- Job: the middle of a small servo's case. It locates the gear plate and control board and carries the motor's heat outside. 10,000 a year.
- Datum: output axis at x = 0, y = 0; z = 0 at the gear plate's underside.
- Outline: x −30 to 10, y ±10, to match the end covers, which meet it at z = 8 and −9.5.
- Motor: 17 mm diameter, axis at x = −19.45, hanging down from z = 0. It gives off up to 4.4 W in continuous use, and more in short peaks.
- Gear plate: 37.44 × 17.44 mm, centred at x = −10, enters from above. It sets the gear centres and may shift only a few hundredths.
- Upper cover's feet and lower cover's ribs: within 37.4 × 17.4 mm, reaching in to z = 4.6 and −8.
- Board: top face at z = −6.3, x −13 to 8.6, 17.2 mm wide, with parts and an encoder above it. It is cut away to 8.8 mm radius round the motor's axis and 2.15 mm round the two case screws at x = 7.6.
- Two M1.6 screws join board and plate at x = −10.8, y = ±6.65.
- Four 2 mm case screws pass at x = −27.6 and 7.6, y = ±7.6.

Heat and a constant outline both point to an aluminium extrusion. One 6063 section gives the motor ring, the board's room and the screw ports; it is sawn, faced to 17.5 mm and machined from both ends.

The ring is bored to 17.2 mm, which leaves 0.1 mm round the motor for thermal paste and 1.4 mm of wall at the case's sides. Above z = 0 a milled recess of 37.5 × 17.5 mm gives the gear plate 0.03 mm of play a side and also takes the upper cover's feet. Its walls are 1.25 mm.

A second recess, 3.2 mm deep, forms the board's ledge at z = −6.3. Metal remains between the two recesses at both M1.6 screws, so each screw clamps board and plate against solid ends 6.3 mm apart. Chamfers of 0.3 mm lead the neighbours in. Black anodising finishes it.

CAD program (CadQuery, mm):

```python
"""Middle shell."""

import cadquery as cq

CASE_L = 40
CASE_W = 20
CASE_R = 1.5
FRONT = 10                   # the case's front end face, from the output axis
BACK = FRONT - CASE_L
MIDDLE = FRONT - CASE_L / 2
UPPER_SEAM, LOWER_SEAM = 8, -9.5
CORNER_IN = 2.4              # case screws, from both faces of each corner
CORNER_Y = CASE_W / 2 - CORNER_IN
CORNERS = [(x, y) for x in (BACK + CORNER_IN, FRONT - CORNER_IN) for y in (-CORNER_Y, CORNER_Y)]
COLUMN_R = 2                 # round each case screw
CLEAR_2 = 2.2
SHELL_WALL, RING_D, RING_WALL, PORT_R, VOID_R = 1.7, 17.2, 1.3, 2.6, 1
BACK_VOID = (7, 9)
REBATE_WALL, REBATE_R, SHELL_LEAD_IN = 1.25, 1.6, 0.3
BOARD_SCREWS = [(-10.8, y) for y in (-6.65, 6.65)]  # M1.6: each draws board and deck onto the two ends of a port
BOARD_PORT_R, CLEAR_16 = 2, 1.8
STAGES = [(0.3, 9, 49, 1.2), (0.3, 13, 45, 1.4), (0.3, 11, 47, 3), (0.5, 10, 33, 5.5)]
CENTRES = [m * (pinion + wheel) / 2 for m, pinion, wheel, _ in STAGES]
CENTRE_X = -CENTRES[3]       # the pin of the first and third gear
MOTOR_X = CENTRE_X - CENTRES[0]
DECK_Z = 0
BOARD_Z, BOARD_T = -7.3, 1


def level(z):
    return cq.Workplane("XY", origin=(0, 0, z))


def rounded_block(z, height, places, length, width, radius):
    return level(z).pushPoints(places).rect(length, width).extrude(height).edges("|Z").fillet(radius)


def rebate(z, height):
    """The shell's rebate for the board."""
    columns = level(z).pushPoints(CORNERS).circle(COLUMN_R).extrude(height)
    return (
        level(z)
        .center(MIDDLE, 0)
        .rect(CASE_L - 2 * REBATE_WALL, CASE_W - 2 * REBATE_WALL)
        .extrude(height)
        .cut(columns)
        .faces("<X or >X or <Y or >Y")
        .edges("|Z")
        .fillet(REBATE_R)
    )


def deck_seat(z, height):
    """The shell's rebate for the deck, which takes the screw columns away too."""
    return rounded_block(
        z, height, [(MIDDLE, 0)], CASE_L - 2 * REBATE_WALL, CASE_W - 2 * REBATE_WALL, REBATE_R
    )


def shell_body(z, height):
    """The section: the electronics' room, two ports for the board's screws, and a ring round the motor that is open toward the back."""
    port_places = [(x - CASE_W / 4, y * (1 + CASE_W / 4 / abs(y))) for x, y in BOARD_SCREWS]
    port_size = CASE_W / 2 + 2 * BOARD_PORT_R

    def off_ports(p):
        return all(abs(p.x - x) > 1e-4 and abs(p.y - y) > 1e-4 for x, y in BOARD_SCREWS)

    room = (
        level(z)
        .center((MOTOR_X + FRONT - SHELL_WALL) / 2, 0)
        .rect(FRONT - SHELL_WALL - MOTOR_X, CASE_W - 2 * SHELL_WALL)
        .extrude(height)
        .cut(level(z).center(MOTOR_X, 0).circle(RING_D / 2 + RING_WALL).extrude(height))
        .cut(level(z).pushPoints(CORNERS).circle(PORT_R).extrude(height))
        .cut(rounded_block(z, height, port_places, port_size, port_size, BOARD_PORT_R))
        .edges("|Z")
        .filter(lambda e: abs(e.Center().y) > 1 and off_ports(e.Center()))
        .fillet(VOID_R)
    )
    ring = rounded_block(
        z, height, [(BACK + SHELL_WALL + BACK_VOID[0] / 2, 0)], *BACK_VOID, VOID_R
    ).union(level(z).center(MOTOR_X, 0).circle(RING_D / 2).extrude(height))
    case = rounded_block(z, height, [(MIDDLE, 0)], CASE_L, CASE_W, CASE_R)
    return case.cut(room).cut(ring)


shell = (
    shell_body(LOWER_SEAM, UPPER_SEAM - LOWER_SEAM)
    .cut(deck_seat(DECK_Z, UPPER_SEAM - DECK_Z))
    .cut(rebate(LOWER_SEAM, BOARD_Z + BOARD_T - LOWER_SEAM))
)
ends = shell.faces("<Z or >Z").vals()
shell = shell.newObject([edge for end in ends for edge in end.innerWires()[0].Edges()]).chamfer(SHELL_LEAD_IN)
for places, d in ((CORNERS, CLEAR_2), (BOARD_SCREWS, CLEAR_16)):
    shell = shell.cut(level(LOWER_SEAM).pushPoints(places).circle(d / 2).extrude(UPPER_SEAM - LOWER_SEAM))

result = shell
```
